Datum: front edge, centreline, floor plane.
- Shell of a vacuum floor nozzle, at most 310 mm wide; 300,000 a year.
- Sole and channel moulding: six 3.5 × 16 screws at x ±43.8 (y 39.5 and 83.5) and x ±114.3 (y 52). Seats 9.1, 8.1 and 5.0 mm up.
- Neck: barrel Ø25 × 64 with Ø8 journals, axis at y 39.5, 20 up. Behind it the neck is 75 wide, its roof 52 up. It rocks 3.5° down and 6° up, and stops here.
- Steel brush tray, 273 wide, outer faces at y 5.4 and 104.4: slides 6.1 mm vertically, 6.3 while the rockers' legs cross the crest of its track and 6.55 at most, to its stop, and passes on the floor's drag.
- Two foot rockers, 28 wide, on Ø4 pins at x ±80, y 51.5, 48.4 up. Each has two legs 2.8 thick, 12.6 either side of its middle. They swing 32° between stops. A shaft 4 mm square and 196.6 long joins them; its axis swings from y 74.1, 25.8 up (brush raised) to y 58.7, 17.2 up (brush lowered), and it is kept in place endways here.
- Rear cover at y 110.5.
- Loads: 100 N from above, 150 N on a rocker; 5 to 35 °C.

The housing ties every mechanism to one datum, so it is a single injection moulding. Polypropylene keeps so large a shell light and tough. The wall is 2 mm, with 1° of draft round the sides and 0.6° on the ribs, so it pulls straight off its core.

A hood rises over the neck, and a slot 76.4 mm wide leaves 0.7 mm a side. The hood and the slot's edge stop the rocking. Each rocker sits on a plinth whose side walls are notched for the pin and whose flats catch the treads. Slots 3.4 mm wide let the legs through.

Screw bosses are 7.4 mm across with 2.8 mm pilot holes, in which the 3.5 mm screws form their threads. Six ribs guide the tray: two in front, two behind and one at each end. The end ribs stand 0.5 mm further off, because the plastic shrinks onto the steel in the cold. Two T-ribs and two hooks at the rear carry the cover.

CAD program (FreeCAD, mm):

```python
"""Housing, drawn upside down: z = 0 is the floor plane and z points down, so heights above the floor are negative."""

import FreeCAD as App
import Part
from FreeCAD import Vector
from math import copysign, cos, radians, sin, tan

wall = 2.0
draft = 0.6
width, depth, rim_z = 280, 110.5, -3.5
back_line = [(-2, -26), (65, -36), (113, -33.5)]
crown_r, edge_r = 3000, 4.5
cover_x, cover_y, shoulder_r = 119, depth + 0.1, 1.5
slot_x, hood_y = 38.2, 77
tee_x, tee_z, tee_stem, tee_head = 24.4, -13, 2.4, 5.6
lap_w, lap_l, lap_h = 2.2, 2.6, 4
barb_x, barb_w, barb = 56, 16, 0.8
beam_x, rib_x, rib_z, boss_d, pilot_d, post_bore = 40.3, 99.5, -23, 7.4, 2.8, 4.6
sole_t = 0.5
mouth_y = 39.5
channel_z = -6
inner_screw, outer_screw = (43.8, mouth_y, -7), (114.3, 52, -2.9)
strip_x = 134.3
front_y = 7.5
rear_y = 102.3
strip_w = 3
back_h = 5
rear_notches = [22, 104]
carrier_t = 0.6
carrier_z = -15.6
groove_z = -18.9
back_z = groove_z + back_h
end_play = 0.5  # more room at the two end guides, where the cold housing shrinks onto the steel
stroke, swing, lobe_l, nose_r = 6.1, 32, 32, 2.5
travel = stroke + 0.45  # with the lift over the crest
track_z = carrier_z - carrier_t - 2.6
pedal_x, pedal_y, pedal_z = 80, 51.5, track_z - nose_r - lobe_l * cos(radians(swing))
pedal_w, lobe_t, pad_r, tread_z, pin_d = 28, 2.8, 42, 4.5, 4
lobe_x, plinth_x = (pedal_w - lobe_t) / 2, pedal_w / 2 - lobe_t - 0.5
shaft_place = (7.2, 31.2)
plate_z = channel_z - sole_t
plate_t = 1.6
rear_screw = (inner_screw[0], 83.5, plate_z)
inner_boss_z, outer_boss_z = inner_screw[2] - sole_t - plate_t, outer_screw[2] - sole_t - plate_t
bosses = [(inner_screw, inner_boss_z, -31), (outer_screw, outer_boss_z, -31), (rear_screw, plate_z - plate_t, -33)]  # screw, top, floor of the pilot hole
posts = [(pedal_x, 2 * pedal_y - rear_screw[1], -39.5), (pedal_x, rear_screw[1], -39.5), (120, 21, -25.5), (109, rear_screw[1], -31.5)]  # x, y, floor of the bore
pivot_z = -20
barrel_x = 32
trunnion_d = 8
duct_top = -52.4
duct_floor = -31.3
rock_down = 3.5
rock_up = 6
hood_z = pivot_z + (duct_top - pivot_z) / cos(radians(rock_up + draft)) - (hood_y - mouth_y) * tan(radians(rock_up + draft))
notch_z = pivot_z + (duct_floor - pivot_z) / cos(radians(rock_down + draft)) + (depth - 0.4 - mouth_y) * tan(radians(rock_down + draft))
sides = (1, -1)


def both(points):
    """The corners, and the same mirrored about the v axis."""
    return [*points, *((-u, *rest) for u, *rest in reversed(points))]


def oblong(u0, u1, v0, v1):
    return [(u0, v0), (u1, v0), (u1, v1), (u0, v1)]


def outline(place, points, grow=0.0):
    """A closed wire through corners (u, v) or (u, v, radius), offset outward by grow; place(u, v) gives the point in space."""
    corners = [Vector(u, v, 0) for u, v, *_ in points]
    following = corners[1:] + corners[:1]
    ways = [(b - a).normalize() for a, b in zip(corners, following)]
    turn = copysign(1, sum(a.cross(b).z for a, b in zip(corners, following)))
    path = []
    for (_, _, *radius), corner, before, after in zip(points, corners, ways[-1:] + ways, ways):
        bend = turn * before.cross(after).z  # positive at a convex corner
        corner = corner + (before - after) * (grow / bend)
        if radius:
            r = radius[0] + (grow if bend > 0 else -grow)
            half = before.getAngle(after) / 2
            middle = corner + (after - before).normalize() * (r / cos(half) - r)
            path.append([corner - before * (r * tan(half)), middle, corner + after * (r * tan(half))])
        else:
            path.append([corner])
    path = [[place(p.x, p.y) for p in part] for part in path]
    edges = []
    last = path[0][-1]
    for part in path[1:] + path[:1]:
        edges.append(Part.LineSegment(last, part[0]).toShape())
        if len(part) == 3:
            edges.append(Part.Arc(*part).toShape())
        last = part[-1]
    return Part.Wire(edges)


def prism(points, start, end, lean=0.0, grow=0.0):
    """The outline extruded from z = start to z = end, its walls leaning in by lean degrees."""
    shrink = abs(end - start) * tan(radians(lean))
    first = outline(lambda x, y: Vector(x, y, start), points, grow)
    last = outline(lambda x, y: Vector(x, y, end), points, grow - shrink)
    return Part.makeLoft([first, last], True, True)


def peg(d, x, y, top, bottom, lean):
    """A round prism from top down to bottom, its wall leaning in by lean degrees."""
    h = top - bottom
    return Part.makeCone(d / 2, d / 2 - h * tan(radians(lean)), h, Vector(x, y, top), Vector(0, 0, -1))


def across(points, grow=0.0, half=200.0):
    """A side view (y, z) extruded to both sides."""
    wire = outline(lambda y, z: Vector(-half, y, z), points, grow)
    return Part.Face(wire).extrude(Vector(2 * half, 0, 0))


def pair(body, x=0, y=0, z=0):
    """The body moved by (x, y, z), and its mirror image on the other side."""
    image = body.mirror(Vector(0, 0, 0), Vector(1, 0, 0))
    return Part.makeCompound([body.translated(Vector(x, y, z)), image.translated(Vector(-x, y, z))])


def turned(point, angle):
    """A point (y, z) turned about the origin, from +y toward +z."""
    (y, z), a = point, radians(angle)
    return y * cos(a) - z * sin(a), y * sin(a) + z * cos(a)


def behind_hood():
    return across([*((hood_y + (z - hood_z) / 4.5, z) for z in (-65, -20)), (130, -20), (130, -65)])


def housing_body(inset):
    """The housing's outside, or what lies inset within it."""
    plan = both([(width / 2, 0, 6 + 2.2 * inset), (width / 2, 107, 5.5), (cover_x, depth, 20)])
    a, b, c = [Vector(0, y, z + inset) for y, z in back_line]
    section = Part.Wire([Part.Arc(a, b, c).toShape(), *Part.makePolygon([c, Vector(0, c.y, 0), Vector(0, a.y, 0), a]).Edges])
    center, axis = Vector(0, 0, crown_r), Vector(0, 1, 0)
    crown = Part.Face(section).revolve(center, axis, 8).rotated(center, axis, -4)
    body = prism(plan, rim_z, -45, 1, -inset).common(crown)
    back = min(body.Faces, key=lambda f: f.CenterOfMass.z)
    body = body.makeFillet(edge_r - inset, back.Edges)

    hood_top = hood_z - wall + inset
    hood_side = [(8 + 1.5 * inset, -24), (28 + 0.5 * inset, hood_top, 17 - inset), (hood_y + 8, hood_top), (hood_y + 8, -24)]
    hood = across(hood_side).common(prism(oblong(inset - slot_x - wall, slot_x + wall - inset, 0, 90), hood_top - 1, -20, -draft))
    hood_edges = [
        e for e in hood.Edges
        if abs(e.CenterOfMass.x) > 30 and e.CenterOfMass.z < -25 and e.CenterOfMass.y < hood_y
    ]
    hood = hood.makeFillet(5 - inset, hood_edges).cut(behind_hood())

    # A plinth under each pedal: its ridge holds the pin down, and the treads land on its flats
    ridge_r, flat = pin_d / 2 + 0.1 + wall, tread_z + wall
    foot = [(18, flat, 3), (pad_r - 6, flat, 2.5), (pad_r - 5, 28)]
    ridge = [*((-y, *rest) for y, *rest in reversed(foot)), (0, -1.18 * ridge_r, ridge_r), *foot]
    plinth = across(ridge, -inset).common(prism(oblong(inset - plinth_x, plinth_x - inset, -50, 50), 28, -10, draft))
    return body.fuse(hood).fuse(pair(plinth, pedal_x, pedal_y, pedal_z))


def neck_slot():
    return behind_hood().common(prism(oblong(-slot_x, slot_x, 60, 130), notch_z, -65, -3))


def pin_saddles():
    """Notches in the side walls of the plinths, which carry the pedals' pins."""
    r = pin_d / 2 + 0.1
    notch = across(both([(r + 0.2, -8), (r, r, r - 0.05)])).common(prism(oblong(plinth_x - wall - 0.6, plinth_x, -5, 5), r + 1, -9, -3))
    return pair(pair(notch), pedal_x, pedal_y, pedal_z)


def rib(x0, x1, y0, y1, bottom):
    return pair(prism(oblong(x0, x1, y0, y1), bottom, -65, -draft))


seat_r, guide, lifted = trunnion_d / 2 + 0.15, strip_w / 2 + carrier_t + 0.3, groove_z - carrier_t
plinth_ribs = [pedal_x + s * (plinth_x - 1.1) for s in sides]

shoulder = [(cover_x + 0.3, 100), (width / 2 - 0.2, 100), (width / 2 - 0.2, 113.6, 3), (cover_x + 0.3, 116.3)]
housing = housing_body(0).fuse(pair(prism(shoulder, rim_z, rim_z - 2.4))).removeSplitter()
shoulder_edges = [
    e for e in housing.Edges
    if e.CenterOfMass.y > 113.5 and e.CenterOfMass.z > rim_z - 0.1 and e.Length > 10
]
housing = housing.makeFillet(shoulder_r, shoulder_edges)
lap_y = cover_y + lap_l + 0.1  # hooks behind the rear cover's tips
hook = [(cover_x + 0.25, depth - 2), (cover_x + 2.5, depth - 2), (cover_x + 2.5, 115.3), (cover_x - lap_w, 115.9), (cover_x - lap_w, lap_y), (cover_x + 0.25, lap_y)]
housing = housing.fuse(pair(prism(hook, rim_z, rim_z - lap_h, draft)))
housing = housing.cut(housing_body(wall))

# ribs, bosses and posts
ribs = [rib(beam_x - 0.7, beam_x + 0.7, 0, depth, lifted)]  # beams beside the neck; the raised carrier rests on them
for x in plinth_ribs:
    ribs.append(rib(x - 0.6, x + 0.6, 0, depth, rib_z))
(y0, _), (y1, z1) = shaft_place, turned(shaft_place, -swing)
shaft_sweep = [(y0 - 4, 40), (y0 - 3.5, z1 - 3.6, 4), (y1 + 6, z1 - 3.6, 4), (y1 + 6.5, 40)]
shaft_room = across(shaft_sweep).translated(Vector(0, pedal_y, pedal_z))
ribs = [r.cut(shaft_room) for r in ribs]
ribs.append(rib(rib_x - 0.5, rib_x + 0.5, 0, depth, lifted))
ribs.append(rib(rib_x - 0.6, rib_x + 0.6, pedal_y + 4, pedal_y + 18, carrier_z - 1.8))  # keeps the lowered shaft in place endways
for _, y, _ in (inner_screw, rear_screw):
    ribs.append(rib(beam_x, rib_x, y - 0.6, y + 0.6, rib_z))
ribs.append(rib(rib_x, width / 2, outer_screw[1] - 0.5, outer_screw[1] + 0.5, rib_z))
# Guides that take the brush's drag on the walls of the carrier's groove
ribs.append(rib(plinth_ribs[0] - 0.6, plinth_ribs[0] + 0.6, 0, front_y - guide, back_z + travel))
ribs.append(rib(rear_notches[1] - 0.6, rear_notches[1] + 0.6, rear_y + guide, depth, back_z + travel))
ribs.append(rib(strip_x + guide + end_play, width / 2, outer_screw[1] - 0.6, outer_screw[1] + 0.6, back_z + travel))
# One rib shuts each trunnion's seat, and one stops the neck as it is slid in
ribs.append(rib(barrel_x + 0.8, beam_x, mouth_y - 0.7, mouth_y + 0.7, pivot_z - seat_r))
ribs.append(rib(barrel_x + 4.2, beam_x, mouth_y - seat_r - 1.6, mouth_y - seat_r - 0.3, lifted))
for x, y, top in [*((x, y, top) for (x, y, _), top, _ in bosses), *((x, y, plate_z - plate_t) for x, y, _ in posts)]:
    ribs.append(pair(peg(boss_d, x, y, top, -45, -draft)))
ribs = ribs[0].multiFuse(ribs[1:]).removeSplitter()
housing = housing.fuse(ribs.common(housing_body(wall / 2)))

for (x, y, _), top, floor in bosses:
    housing = housing.cut(pair(peg(pilot_d, x, y, top, floor, draft)))
for x, y, floor in posts:
    housing = housing.cut(pair(peg(post_bore, x, y, plate_z, floor, draft)))
for x in (pedal_x - lobe_x, pedal_x + lobe_x):  # slots for the lobes
    housing = housing.cut(pair(prism(oblong(x - lobe_t / 2 - 0.3, x + lobe_t / 2 + 0.3, pedal_y - 9, pedal_y + 30), -30, -40)))
housing = housing.cut(pin_saddles()).cut(neck_slot())

# T-ribs that carry the rear cover
tee = both([(tee_stem / 2, -1), (tee_stem / 2, 2.3), (tee_head / 2, 2.3), (tee_head / 2, 4.3, 0.6)])
housing = housing.fuse(pair(prism(tee, rim_z, tee_z, draft), tee_x, depth))

# Air gaps at the ends of the sole, and seats for the rear cover's barbs
housing = housing.cut(pair(prism(oblong(130, 145, 11.3, 48), rim_z + 1, rim_z - 1.5, 3)))
housing = housing.cut(pair(prism(oblong(barb_x - barb_w / 2 - 0.5, barb_x + barb_w / 2 + 0.5, depth - barb - 0.1, depth + 2), rim_z + 1, rim_z - wall)))

result = housing.removeSplitter()
Part.show(result)
```
